A mobile robot's 6 mm mild-steel plate overhangs its supports at the nose, and at the tail rests on a wall 2 mm inside its edge. At both ends it carries guides for a lifting deck, each loaded with up to 450 N. This part stiffens the plate's end across the robot, on one side of the centreline, and carries half of a 314 mm LED board. Measured from the centreline and the plate's top, the board's M3 screws lie 64 and 128 mm out and 9 mm up. The board stands on 2 mm spacers, with its back 336 mm from the robot's middle. Leads cross 33 mm above the plate. Indoor use; 600 a year.

Stiffness comes from height, so I stand a 6 mm strip of S235 on edge and weld it to the plate. At 30 mm high it stays under the leads. Its own second moment is 6 × 30³ / 12 = 13,500 mm⁴, against 1,080 for a 60 mm wide strip of the plate. It is 128 mm long and reaches from 48 to 176 mm off the centreline, past both screws. The two M3 threads are tapped straight into the 6 mm thickness, after welding, so the board needs no bracket. They are not symmetrical about the rib's middle, but they go right through, so the same piece turned end for end serves the other side. The upper corners are rounded 5 mm. Laser cutting gives the whole outline, and the core holes are drilled.

The part in CadQuery (millimetres):

```python
"""End rib. Turned end for end, it is the other one of its pair.

x runs outward from the rib's middle, which lies 112 mm off the robot's centreline, and y runs up from the plate's top.
BAND_Z (the plate's top) and LED_Z (the board's screws) are heights above the ground.
"""

import cadquery as cq

BAND_Z = 201
PLATE = 6
RIB_H = 30
END_RIB_L = 128
END_RIB_X = 112
LED_Z = 210
END_LED_HOLES = (-128, -64, 64, 128)


rib = (
    cq.Workplane("XY")
    .box(END_RIB_L, RIB_H, PLATE, centered=(True, False, False))
    .edges("|Z and >Y")
    .fillet(5)
    .faces(">Z")
    .workplane(origin=(0, 0, PLATE))
    .pushPoints([(x - END_RIB_X, LED_Z - BAND_Z) for x in END_LED_HOLES if x > 0])
    .hole(3)
)

result = rib
```
